A green signal lamp shows from the front of a narrow relay socket that the coil is energised. Datum: the inner face of the socket's front wall, on the lamp's axis.

- Front wall 0.8 mm thick, with a 3.3 mm round opening. It is a notch, open at the side: the lamp is laid in with its board, then the cover closes it. The lamp must show beyond it and must not fall out forwards.
- A stop 1.6 mm wide stands 1.4 mm behind the wall, centred on the axis, and takes any push on the lamp.
- Inside width 4.9 mm.
- Circuit board parallel to the axis: top face 1.1 mm and underside 1.9 mm below it. Two 0.9 mm holes lie 10.7 mm behind the wall, 2.54 mm apart, evenly about the axis.
- Current 1 to 5 mA, set by a resistor on the board.
- Up to 70 °C.
- 500,000 a year.

A standard 3 mm green LED, rated 20 mA, fits the opening with 0.15 mm all round and is bought with its leads formed.

Its 3.8 mm flange is wider than the opening and sits behind the wall with 0.1 mm of play, so the lamp cannot come out. The flange is 1 mm thick, which leaves 0.3 mm to the stop. The lens is 5.2 mm long with its flange and stands 3.3 mm out in front, where it can be seen from the side as well.

The leads are 0.5 mm square at 2.54 mm pitch. They pass either side of the stop, run straight back to the board's holes and bend down at a right angle. They end 2.2 mm below the axis, which is 0.3 mm through the board, enough to solder.

The part in build123d (millimetres):

```python
"""LED. A 3 mm lamp along X, its leads bent down into the board.

The origin is on the lamp's axis at the back of the flange, 1.1 mm behind the front wall's inner face.
+X points out of the front, +Z away from the board.
"""

from build123d import *

WIDTH = 6.2
WALL = 0.8
SEAM = 0.05
PLAY = 0.1
MID = WIDTH / 2
TOWER_X = 67.5
LED_D = 3
LED_H = 5.2
LED_FLANGE_D = 3.8
LED_FLANGE = 1
LED_PITCH = 2.54
LEAD = 0.5
LED_X = TOWER_X - WALL - LED_FLANGE - PLAY
TAIL_Z = 0.9
LEAD_X = 56


def area(a, b, grow=0.0, mode=Mode.ADD):
    """A rectangle between two corners."""
    with Locations(((a[0] + b[0]) / 2, (a[1] + b[1]) / 2)):
        Rectangle(abs(b[0] - a[0]) + 2 * grow, abs(b[1] - a[1]) + 2 * grow, mode=mode)


reach = LEAD_X - LED_X
with BuildPart() as led:
    with BuildSketch() as lens:
        area((0, 0), (LED_H, LED_D / 2))
        fillet(lens.vertices().sort_by_distance((LED_H, LED_D / 2))[0], LED_D / 2 - SEAM)
        area((0, 0), (LED_FLANGE, LED_FLANGE_D / 2))
    revolve(axis=Axis.X)
    with BuildSketch(Plane.XZ.offset(LED_PITCH / 2), Plane.XZ.offset(-LED_PITCH / 2)):
        area((0, 0), (reach, 0), LEAD / 2)
        area((reach, 0), (reach, TAIL_Z - MID + LEAD / 2), LEAD / 2)
    extrude(amount=LEAD / 2, both=True)

result = led.part
```
